Two stands carry the 22 kg battery of a factory robot above its floor plate, one on each side of a chain tensioner. The battery is lowered in and screwed down from above.

Datum: floor plate's top, under the middle of the stand; x along the robot, y outward. The robot's centre line is at y = -147.5.
- Battery underside: 40.2 mm above the plate.
- Battery screws: M6 at x = ±58, y = 15.5. Nobody can reach underneath to hold a nut.
- Tensioner: reaches out to y = -62.5.
- Chain's wear strip: begins at y = 51.
- The battery case covers x = ±95.
- Load: half the battery's weight, with jolts from floor sills.
- The stand becomes part of the welded chassis. 300 a year.

A plain channel, open side down, does the whole job: two legs to weld to the floor plate and a flat top for the battery. It is cut by laser from 3.04 mm S235 and bent twice, with 4 mm inside radii.

It is 75 mm wide, which leaves 25 mm to the tensioner and 13.5 mm to the wear strip. Its length of 144 mm takes both screws with 14 mm beyond each hole's centre. The top face comes to 40.2 mm.

The two 6.6 mm holes sit 15.5 mm outward of the middle, where the battery's screws are. The hollow below leaves room for weld nuts, so the battery can be fastened wholly from above.

Half the battery weighs only 108 N. The sheet is chosen for welding and stiffness rather than for strength. It is coated together with the chassis.

CAD program (build123d, mm):

```python
"""Battery stand."""

from build123d import *

SHEET, SHEET_R = 3.04, 4
PLATE = 4.76
CLEAR = {3: 3.4, 4: 4.5, 5: 5.5, 6: 6.6, 8: 9, 10: 11}
BOTH = (1, -1)
BASE_Z = 27
BASE_TOP = BASE_Z + PLATE
STAND_XS, STAND_YS, STAND_Z = (-224, -80), (110, 185), 72  # a battery stand on each side of the chain's tensioner
BATTERY_X = sum(STAND_XS) / 2
BATTERY_SCREWS = [(x, 163 * s) for x in (-210, -94) for s in BOTH]


def strip(points, thick, radius):
    """Section of a bent sheet along its middle line; radius is the inside one."""
    with BuildSketch() as section:
        with BuildLine():
            FilletPolyline(*points, radius=radius + thick / 2)
        trace(line_width=thick)
    return section.sketch


y, top = (STAND_YS[1] - STAND_YS[0] - SHEET) / 2, STAND_Z - BASE_TOP - SHEET / 2
with BuildPart() as stand:
    extrude(Plane.YZ * strip([(-y, 0), (-y, top), (y, top), (y, 0)], SHEET, SHEET_R), (STAND_XS[1] - STAND_XS[0]) / 2, both=True)
    with Locations([(x - BATTERY_X, y - sum(STAND_YS) / 2) for x, y in BATTERY_SCREWS if y > 0]):
        Hole(CLEAR[6] / 2)

result = stand.part
```
